This link joins two drives in the left hip of a boxing robot: the one that swings the leg forward and the one that spreads it.

The spreading axis is x, through the origin; y points outward, z up.
- Swing drive's output: face at y -58.5, centre x 0, z 30, looking outward. Pilot 15, six M5 on a 29 circle, five 4 mm pins on 33. A cable comes through its centre and goes on to the rear.
- Spreading drive: 88 mm housing behind a shoulder at x 39, pilot 70, six M4 and three 4 mm dowels on an 80 circle. Its output turns at x 45.
- The next link turns ahead of x 45, and round the axis at radius 48, below and outboard. From hanging it tilts 30° inward, where it comes up to z -29 on the swing output's side, and 170° outward, over the drive, where its edge runs from z 44 at y -21 up to z 47 at y -39.
- A fixed pelvis cover ends at y -55, with a 52 mm hole round the output.
- A cover over the rear of the spreading drive starts at x 21.2 and carries on this link's outline. A ridge at its upper inner side houses the cable.

Peaks are 88 N m about y, 139 N m about x and, from the drive that turns the thigh about its length, 88 N m about z. Indoors; 400 a year.

The two seats stand at right angles and are joined by a curved body, so I cast it by the lost-wax process in A357, age it to T6 and machine the seats. The drawing asks for at least 240 MPa at yield in the casting itself.

A flat web, 10 mm thick, runs forward from the swing output to a ring round the other drive. The 139 N m twists it. Where it meets the ring it is 69 high, so the shear is 139,000 / (0.303 x 69 x 10²) = 66 MPa, against about 240 / √3 = 139 at yield. The corners see more. I estimate 178 MPa there from the twist alone, even with the drive stiffening the ring, so this piece is load-tested first.

The thigh drive's 88 N m bends the web flatwise by 6 x 88,000 / (69 x 10²) = 77 MPa. With the twist that makes √(77² + 3 x 66²) = 138 MPa, where the twist alone makes 114. The corners rise in step to about 178 x 138 / 114 = 215 MPa. The commoner A356 bears 185 there, 30 too few, which is why I chose A357. Its 240 leave only 25 MPa over an estimate, so the load test must apply both peaks at once.

A 4 mm boss reaches through the pelvis cover's hole and makes the hub 14 thick. The ring's front plate is 5 mm, with countersunk screws. Its dowels press with 139 / (3 x 0.04) = 1.16 kN each, 58 MPa on 4 x 5 mm. Behind the plate a skirt 94 across surrounds the housing and clears the next link by 1 mm. A solid ridge at its upper inner side meets the ridge of the cover behind, under which the cable runs.

CAD program (CadQuery, mm):

```python
"""Left hip bracket, cast in aluminium A357-T6 with at least 240 MPa at yield."""

import math
import cadquery as cq

HIP_Y = 132.5  # middle of the pelvis to the hip roll axis
HIP_FACE = 74  # output face of the hip pitch drive

# The drive module
OD = 88
PLATE = 5  # thickness of the links' plates on its output and its mount
BOSS = 70  # pilot of the mount
MOUNT_CIRCLE, MOUNT_COUNT = 80, 6
MOUNT_SCREW, MOUNT_HOLE = 4, 4.5
DOWEL = 4  # diameter of the pins that lead the ring gear's reaction into the link
DOWEL_ANGLES = (-55, 55, 180)  # on the mount's circle; uneven, so that a module goes in one way only
FLANGE = 48
PILOT = 15
OUTPUT_CIRCLE, OUTPUT_COUNT = 29, 6
OUTPUT_SCREW, OUTPUT_HOLE = 5, 5.5
PIN, PIN_CIRCLE = 4, 33  # diameter and circle of the five that carry the torque

RUN = 1  # gap between two links
FIT = 0.03  # clearance of a pilot or a bonded ring
HIP_BOSS = 4  # the pelvis covers pass between hip plate and bracket
STOCK = 0.6  # on cast faces that are machined
FAR = 300
SUNK_HEAD = 2.24  # ISO 10642, in diameters
EDGE = 0.3  # chamfer at the mouth of a bore

# The bracket
out = HIP_Y - HIP_FACE - HIP_BOSS
web, up, low = 10, 30, -22
gusset, hood, face, seam = 235, 31, 45, 21.5
corner, clock = 8, 108


def polar(r, angle):
    return r * math.cos(math.radians(angle)), r * math.sin(math.radians(angle))


def pear(plane, a, ra, b, rb):
    """Two circles and their common tangents."""
    way = math.degrees(math.atan2(b[1] - a[1], b[0] - a[0]))
    spread = math.degrees(math.acos((ra - rb) / math.dist(a, b)))

    def on(centre, r, angle):
        x, y = polar(r, way + angle)
        return centre[0] + x, centre[1] + y

    return (
        plane.moveTo(*on(a, ra, spread))
        .threePointArc(on(a, ra, 180), on(a, ra, -spread))
        .lineTo(*on(b, rb, -spread))
        .threePointArc(on(b, rb, 0), on(b, rb, spread))
        .close()
    )


r, front = FLANGE / 2, face - RUN
back = front - PLATE
top = hood + corner - 1
ridge = min(up + r - 2, top + 9)
inner = web - out

# The drum with its ridge, seen along the roll axis
at_seam = cq.Workplane("YZ", origin=(seam, 0, 0))
drum = pear(at_seam, (0, 0), OD / 2 + 3, (inner + corner, hood), corner).extrude(front - seam)

# The web reaches back to the pitch output
at_web = cq.Workplane("XZ", origin=(0, -out, 0))
plate = (
    at_web.polyline([
        (-r, -2), (seam, low), (front, low), (front, top), (seam, ridge),
        (corner, up + r - 0.5), (0, up + r), (-r, up),
    ])
    .close()
    .extrude(-web)
    .union(at_web.center(0, up).circle(r).extrude(-web))
)

gusset_block = (
    cq.Workplane("YZ", origin=(seam, 0, 0))
    .polyline([(1 - out, top), (1 - out, low), polar(OD / 2 + 2, gusset), (inner + corner, top)])
    .close()
    .extrude(front - seam)
)

# a haunch leads the web's upper edge into the drum
haunch = (
    cq.Workplane("YZ", origin=(seam, 0, 0))
    .polyline([
        (inner - 1, top - 6), (inner - 1, ridge), (inner, ridge),
        (inner + 3 * corner, top + 3), (inner + 3 * corner, top - 6),
    ])
    .close()
    .extrude(front - seam)
    .intersect(
        cq.Workplane("XZ")
        .polyline([(seam, low), (front, low), (front, top), (seam, ridge)])
        .close()
        .extrude(FAR, both=True)
    )
)

hub = cq.Workplane("XZ", origin=(0, 1 - out, up)).circle((FLANGE - 1) / 2).extrude(HIP_BOSS + 1)

# The room round the drive's housing, as cast, and the machined seat at its end
cup = cq.Workplane("YZ", origin=(back - STOCK, 0, 0)).circle(OD / 2 + STOCK).extrude(-FAR)
seat = cq.Workplane("YZ", origin=(back, 0, 0)).circle((OD + 0.6) / 2).extrude(-STOCK - 2)

bracket = drum.union(plate).union(gusset_block).union(haunch).union(hub).cut(cup).cut(seat)

# Seat on the pitch drive's output: pilot bore, five pin holes and six screws
hub_face = cq.Workplane("XZ", origin=(0, -out - HIP_BOSS, up))
web_face = cq.Workplane(cq.Plane(origin=(0, inner, up), xDir=(1, 0, 0), normal=(0, 1, 0)))
bracket = (
    bracket.copyWorkplane(hub_face)
    .pushPoints([(0, 0)])
    .cskHole(PILOT, PILOT + 2 * EDGE, 90)
    # Between the screws; the cable leaves over the sixth place.
    .polarArray(PIN_CIRCLE / 2, 240, 240, 5)
    .cskHole(PIN, PIN + 2 * EDGE, 90)
    .copyWorkplane(web_face)
    .polarArray(OUTPUT_CIRCLE / 2, 30, 360, OUTPUT_COUNT)
    .cskHole(OUTPUT_HOLE, SUNK_HEAD * OUTPUT_SCREW, 90)
)

# Mount of the roll drive: bore, screws and dowels
mount_face = cq.Workplane(
    cq.Plane(origin=(front, 0, 0), xDir=(0, *polar(1, clock)), normal=(1, 0, 0))
)
bracket = (
    bracket.copyWorkplane(mount_face)
    .pushPoints([(0, 0)])
    .cskHole(BOSS, BOSS + 2 * EDGE, 90)
    .polarArray(MOUNT_CIRCLE / 2, 30, 360, MOUNT_COUNT)
    .cskHole(MOUNT_HOLE, SUNK_HEAD * MOUNT_SCREW, 90, PLATE + STOCK)
    # A link slips over its drive's dowels.
    .pushPoints([polar(MOUNT_CIRCLE / 2, angle) for angle in DOWEL_ANGLES])
    .cskHole(DOWEL + FIT, DOWEL + FIT + 2 * EDGE, 90, PLATE + STOCK)
)

result = bracket
```
